A finger lever switches an arm support on and off by raising a small rod 3 mm. The rod in turn raises a lock plate through a soft spring hung beneath it. Please design the rod.

Heights are from the plate's underside with the rod raised:
- The lock plate is 2.3 mm thick with a 6.2 mm hole. With the rod lowered, it must be free to rise 2.3 mm on the rod, and to swivel.
- A shoulder screw with a 4 mm long M3 thread hangs from the rod's lower end, at height 0.
- A return spring, 7.6 mm inside and 10 mm outside, pushes the rod down with 53 N, and with up to 62 N while the lever is thrown, as its cam then lifts the rod 1 mm higher. Its lower end is at 5.8 mm. Another spring surrounds it, 12.4 mm inside.
- A 6 mm guide hole lies between 15.8 and 17.8 mm.
- The lever turns on a 4 mm cross pin at 25.8 mm. Its slot is 6.1 mm wide, and its web passes 5 mm from the pin.

Greased, in dusty surroundings. Forty a year.

Everything lies on one axis, so this is a lathe part: 42CrMo4 bar, turned from both ends and blackened. The rod is 5.9 mm in diameter, which slides in the 6 mm guide and fits the lever's slot.

A collar of 10.5 × 1 mm, with its top at 5.8 mm, carries the return spring and still passes inside the outer one. Below it the plain foot is 4.8 mm long. With the plate on it, 2.5 mm stays free, enough for the 2.3 mm that the plate must rise. The foot is tapped M3, 6 mm deep.

The upper end is a ball of 2.95 mm radius about the cross pin, so the lever's web clears it at every angle. The eye is reamed to 4.03 mm in a jig. It leaves about 5.6 mm² of steel, and the peak of 62 N puts about 11 MPa on that, which is little for this steel. Steel is chosen for wear at the eye and guide, not for strength.

The model, in CadQuery:

```python
"""Pull rod. Its foot slides and swivels in the yoke, and the return spring bears on its collar."""

import math
import cadquery as cq

DISK_TOP = 16
LOCK_PIN = 11
LOCK_BITE = 2.3
LOCK_CLEAR = 0.7
LOCK_LIFT = LOCK_BITE + LOCK_CLEAR
DOME_TOP = 42
YOKE_Z = DISK_TOP + LOCK_CLEAR + LOCK_PIN
ROD_D = 5.9
SEAT_TOP = DOME_TOP + 3.5
ROD_COLLAR_D, ROD_COLLAR, ROD_FOOT = 10.5, 1, 4.8
STEM_D = 4
CAM_LOW = 5
CAM_HIGH = CAM_LOW + LOCK_LIFT
PIVOT_Z = SEAT_TOP + CAM_HIGH
PITCH = {2.5: 0.45, 3: 0.5, 4: 0.7, 5: 0.8}
POINT = 0.3  # a drill's point over its diameter

ROD_LENGTH = PIVOT_Z - YOKE_Z
PIVOT_BORE = STEM_D + 0.03
TAP_D, TAP_DEPTH = 3, 6
PILOT_D = TAP_D - PITCH[TAP_D]
PILOT_DEPTH = TAP_DEPTH + 2.5 * PITCH[TAP_D]

r, rim, top = ROD_D / 2, ROD_COLLAR_D / 2, ROD_FOOT + ROD_COLLAR
piece = (
    cq.Workplane("XZ")
    .polyline([(0, 0), (r - 0.3, 0), (r, 0.3), (r, ROD_FOOT), (rim, ROD_FOOT), (rim, top), (r, top), (r, ROD_LENGTH)])
    .threePointArc((r * math.sqrt(0.5), ROD_LENGTH + r * math.sqrt(0.5)), (0, ROD_LENGTH + r))
    .close()
    .revolve(360, (0, 0, 0), (0, 1, 0))
)

# tapped hole in the foot, with its pilot and drill point
tapped = (
    cq.Workplane("XZ")
    .polyline([
        (0, 0),
        (TAP_D / 2, 0),
        (TAP_D / 2, TAP_DEPTH),
        (PILOT_D / 2, TAP_DEPTH),
        (PILOT_D / 2, PILOT_DEPTH),
        (0, PILOT_DEPTH + POINT * PILOT_D),
    ])
    .close()
    .revolve(360, (0, 0, 0), (0, 1, 0))
)

# reamed cross hole for the pivot
pivot = cq.Workplane("XZ", origin=(0, 0, ROD_LENGTH)).circle(PIVOT_BORE / 2).extrude(ROD_D, both=True)

result = piece.cut(tapped).cut(pivot)
```
